A belt drive has its shafts in bearings in two parallel plates, and three spacers must hold the plates 30.5 mm apart and keep those bearings in line. Each spacer fits reamed 8 mm holes, one in a 6 mm plate and one in a 12 mm plate whose hole is shared with an identical spacer from the other side. An M5 screw runs along the axis and clamps the whole stack. The belt and its tightener leave a space 18 mm across around each spacer, and the output's 20 N m can put about 250 N sideways on the worst placed one. The drives work indoors; sixty spacers are made a year.

Spacing and alignment are both needed, so one turned piece does both. A 12 mm aluminium body, 30.5 mm long, sets the gap with its shoulders. A spigot at each end, 7.98 mm across, enters the reamed holes with 0.02 mm of play.

The spigots are 5 mm long. In the 6 mm plate that leaves 1 mm, so the clamped washer bears on the plate and not on the spigot. In the 12 mm plate two spigots meet from opposite sides with 2 mm between them.

A 5.3 mm bore passes the M5 screw. Under 250 N, with both ends held, the body bends with 250 × 30.5 / 2 = 3.8 N m, or about 23 MPa, and 95 MPa if a spigot had to take it alone. Bright bar of 12 mm needs no turning on its outside, only the ends and the bore.

The part in CadQuery (millimetres):

```python
"""Pillar."""

import cadquery as cq

SLIP_FIT = 0.02  # what comes off a shaft that is to slide in
CENTRE_T = 12
MOTOR_PLATE_Y = 36.5
PILLAR_D = 12
PILLAR_SEAT = 8
PILLAR_SPIGOT_L = 5


BELT_ROOM = MOTOR_PLATE_Y - CENTRE_T / 2
PILLAR_SPIGOT_D = PILLAR_SEAT - SLIP_FIT  # in reamed holes: it brings the bearings of both plates into line
PILLAR_BORE = 5.3


def make_pillar():
    return (
        cq.Workplane("XY", origin=(0, 0, -PILLAR_SPIGOT_L))
        .circle(PILLAR_SPIGOT_D / 2)
        .extrude(PILLAR_SPIGOT_L)
        .faces(">Z")
        .workplane()
        .circle(PILLAR_D / 2)
        .extrude(BELT_ROOM)
        .faces(">Z")
        .workplane()
        .circle(PILLAR_SPIGOT_D / 2)
        .extrude(PILLAR_SPIGOT_L)
        .faces(">Z")
        .workplane()
        .hole(PILLAR_BORE)
        .faces("<Z or >Z")
        .edges()
        .chamfer(0.3)
    )


result = make_pillar()
```
